A servo motor's rotor has eight laminated poles with magnets between them. Please design what clamps the pack together lengthwise, one piece through each pole.

From the outer face of the first end plate, the way is 5 mm of plate, 130 mm of 0.5 mm sheets and another 5 mm of plate. The holes are 6.1 mm throughout, on an 84 mm circle. The plates are non-magnetic, and must stay the magnetic end of the rotor: nothing may lead flux out past them. Thin necks in the sheets carry the poles' outward pull. The sheets have play on the shaft, so count on your piece to pass the 64 N·m of peak torque to the two end plates. The pack is closed once, under a press, and never opened. It later sees 200 °C when it is shrunk on the shaft. We need 80,000 a year.

Since the pack is never opened, a rivet does the job with no thread to work loose. It is cold headed from wire, which is quick at 80,000 a year and leaves only the tail to be upset on the rotor.

The material is stainless steel 304. It is ductile enough to form the second head cold, carries hardly any flux through the end plates, and is not troubled by 200 °C.

The shank is 6 mm, which leaves 0.05 mm a side in the holes, so it slides through 260 sheets and still keeps them in line. The grip is 140 mm, the sheets and both plates. Peak torque is shared by sixteen sections at the end plates: 64 / 0.042 / 16 = 95 N each, or 3.4 MPa in shear, even with no friction between sheets and plates. Both heads are 9 mm across and 2.5 mm high, and bear on a ring 1.45 mm wide round the hole.

The model, in FreeCAD:

```python
"""Rotor rod."""

import FreeCAD as App
import Part
from FreeCAD import Vector

SHEET_T, SHEETS = 0.5, 260  # the stack is gauged under the press, and sheets are added or left out until it is within 0.25 of its length
STACK_L = SHEET_T * SHEETS
ROD_D = 6
ROD_HEAD_D = 9
ROD_HEAD_H = 2.5
ROTOR_PLATE_T = 5
ROD_GRIP = STACK_L + 2 * ROTOR_PLATE_T

rod = Part.makeCylinder(ROD_D / 2, ROD_GRIP)
heads = [
    Part.makeCylinder(ROD_HEAD_D / 2, ROD_HEAD_H, Vector(0, 0, z))
    for z in (-ROD_HEAD_H, ROD_GRIP)  # the first head is cold formed, the second is riveted in place
]
rod = rod.multiFuse(heads).removeSplitter()

result = rod
Part.show(result)
```
